Two shafts of one pattern lie in the base of a three-pole vacuum breaker. One makes the poles move together; the other trips them by hand.

- Datum: the middle of the base. The end covers are 6 mm steel, 532 mm apart inside, with 10 mm bearing holes. They are fitted after the shafts.
- Levers 5 mm thick are fixed on at various places, the outermost 253.5 mm from the middle.
- The levers that join the poles stand 53.5 mm either side of each pole; the poles are 200 mm apart. Each armature is held 70 mm from the shaft and moves 9 mm.
- Tripping by hand acts on one lever at -53.5 mm and must free all three armatures. Each resists with about 450 N.
- End play: under 0.5 mm in all.
- Dry, up to 40 °C. 800 a year.

What matters is twist. If the shaft winds up, the farthest pole lets go late. Freeing it puts 450 x 70 = 31.5 N m into the shaft, and half as much again as far as the middle pole's second lever. At 16 mm diameter the twist comes to about 0.0155 rad, or 1.1 mm at the lever. At 12 mm it would be 3.4 mm, over a third of the stroke.

Bright S355 bar comes at 16 mm, so the long middle needs no turning and takes welded levers anywhere along it. Only the ends are machined, to journals of 9.9 mm for the 10 mm holes.

The shoulders are 531.6 mm apart. That leaves 0.2 mm at each cover, so the covers hold the shaft endways without rings or collars. Each journal runs right through its cover and 2 mm beyond. The shaft is zinc plated together with its levers.

The part in build123d (millimetres):

```python
"""Breaker shaft."""

from build123d import *

BASE_L = 544
COVER_T = 6
BREAKER_SHAFT_D = 16


def outline(plane, corners):
    """A closed outline through corners (u, v), or (u, v, radius) where they are rounded; a negative radius is a chamfer."""
    with BuildSketch(plane) as sketch:
        Polygon(*[c[:2] for c in corners], align=None)
        for corner in corners:
            if len(corner) == 3:
                (fillet if corner[2] > 0 else chamfer)(sketch.vertices().sort_by_distance((*corner[:2], 0))[0], abs(corner[2]))
    return sketch.sketch


def turned(profile, mode=Mode.ADD):
    """A profile in (radius, z) turned about the z axis."""
    revolve(outline(Plane.XZ, profile), Axis.Z, mode=mode)


shoulder, end = BASE_L / 2 - COVER_T - 0.2, BASE_L / 2 + 2
half = [(BREAKER_SHAFT_D / 2, shoulder), (4.95, shoulder), (4.95, end - 0.5), (4.45, end), (0, end)]
with BuildPart() as piece:
    turned([(u, -v) for u, v in reversed(half)] + half)

result = piece.part
```
